A truck's drive unit hangs under a horizontal plate on a rocking frame. The plate needs support along its front edge, and the frame needs a stop for its upward swing.

Datum: the rocking axis, which runs lengthwise. y goes left, z up; x is forward from the drive unit's steering axis.

- Frame side plate: outer face at y 70.
- Drive plate: underside at z 315, front edge at x 210, left edge at y 408.
- The drive unit sweeps a 185 mm radius round its steering axis at y 268.
- The truck's deck begins at y 416, with its underside at z 155 when level. The frame must stop flat against it after rocking up by 1.2°.
- The stop then takes 7.5 kN near y 493.
- The leg's outer plate is at y 518.

Keep it light. One per truck, 100 a year.

Between the sweep at x 185 and the plate's edge at x 210 there are 25 mm. A single 20 mm plate on edge, flush with the front, fits and leaves 5 mm to the drive unit. It is laser-cut from S355 and welded to the side plate and the drive plate.

It hangs 240 mm deep under the drive plate, so it supports that edge over 318 mm. At the bottom a toe runs out to y 498 and passes under the deck. The toe's top slopes by 1.2°, so it lies flat on the deck at the end of the swing instead of hitting with a corner.

The toe is 72 mm high at its root: 7.5 kN x 105 mm on 20 x 72 mm gives 46 MPa. That leaves a good reserve for knocks.

A window of 203 x 125 mm with 40 mm corners saves nearly 4 kg where the stress is low.

The model, in build123d:

```python
"""Rocker rib. Here y runs from the truck's middle and z from the floor, so the rocking axis is at y 112, z 140; x = 0 is the rib's front face, 210 ahead of the steering axis."""

import math
from functools import cache
from build123d import *

DECK_TOP = 305
PLATE = 10
DECK_LOW = DECK_TOP - PLATE
CASE_TOP = 385
GEAR_W = 28
SLEW_H = 45
SLEW_PILOT = 3
SLEW_Z = CASE_TOP + GEAR_W
DRIVE_PLATE_Z = SLEW_Z + SLEW_H - SLEW_PILOT
ROCKER_Y, ROCKER_Z, ROCK = 112, 140, 1.2
BOSS_D = 80
CHEEK_Y = ROCKER_Y + BOSS_D / 2
CHEEK_T = 30
ROCKER_RIB_T = 20
ROCKER_LEFT = 520
TOE_Y = 610


def turn_at(a, b, c):
    """The angle through which the line a, b, c turns at b; to the left is positive."""
    u, v = (b[0] - a[0], b[1] - a[1]), (c[0] - b[0], c[1] - b[1])
    return math.atan2(u[0] * v[1] - u[1] * v[0], u[0] * v[0] + u[1] * v[1])


def rounded_line(corners, closed):
    """Lines through corners (u, v), with an arc at each corner that is given as (u, v, radius)."""
    runs = []
    for k, b in enumerate(corners):
        here = Vector(b[0], b[1])
        if len(b) < 3 or not b[2]:
            runs.append([here])
            continue
        a, c = corners[k - 1], corners[(k + 1) % len(corners)]
        back, on = (Vector(a[0], a[1]) - here).normalized(), (Vector(c[0], c[1]) - here).normalized()
        half = abs(turn_at(a, b, c)) / 2
        leg = b[2] * math.tan(half)
        runs.append([here + back * leg, here + (back + on).normalized() * b[2] * (1 / math.cos(half) - 1), here + on * leg])
    edges = []
    for k, run in enumerate(runs):
        if len(run) == 3:
            edges.append(Edge.make_three_point_arc(*run))
        after = runs[(k + 1) % len(runs)][0]
        if (closed or k < len(runs) - 1) and (after - run[-1]).length > 1e-4:
            edges.append(Edge.make_line(run[-1], after))
    return Wire(edges)


def outline(*corners, mode=Mode.ADD):
    """Adds a polygon with rounded corners to the open sketch."""
    face = Face(rounded_line(corners, True))
    add(face if face.normal_at().Z > 0 else -face, mode=mode)


def panel(u0, u1, v0, v1, r=0, mode=Mode.ADD):
    outline((u0, v0, r), (u1, v0, r), (u1, v1, r), (u0, v1, r), mode=mode)


def window(u0, u1, v0, v1, r):
    panel(u0, u1, v0, v1, r, Mode.SUBTRACT)


stop_z = lambda y: ROCKER_Z + (DECK_LOW - ROCKER_Z - abs(y - ROCKER_Y) * math.sin(math.radians(ROCK))) / math.cos(math.radians(ROCK))  # the rocker's edges that come to lie under the deck


@cache
def make_rocker_rib():  # stiffens the drive plate, and its toe meets the deck
    with BuildPart() as part:
        with BuildSketch(Plane.YZ):
            root, edge = CHEEK_Y + CHEEK_T, ROCKER_LEFT - 20
            outline((root, 215), (TOE_Y, 215, 30), (TOE_Y, stop_z(TOE_Y), 5), (edge, stop_z(edge), 15), (edge, DRIVE_PLATE_Z), (root, DRIVE_PLATE_Z))
            window(root + 60, edge - 55, 280, DRIVE_PLATE_Z - 50, 40)
        extrude(amount=-ROCKER_RIB_T)
    return part.part


result = make_rocker_rib()
```
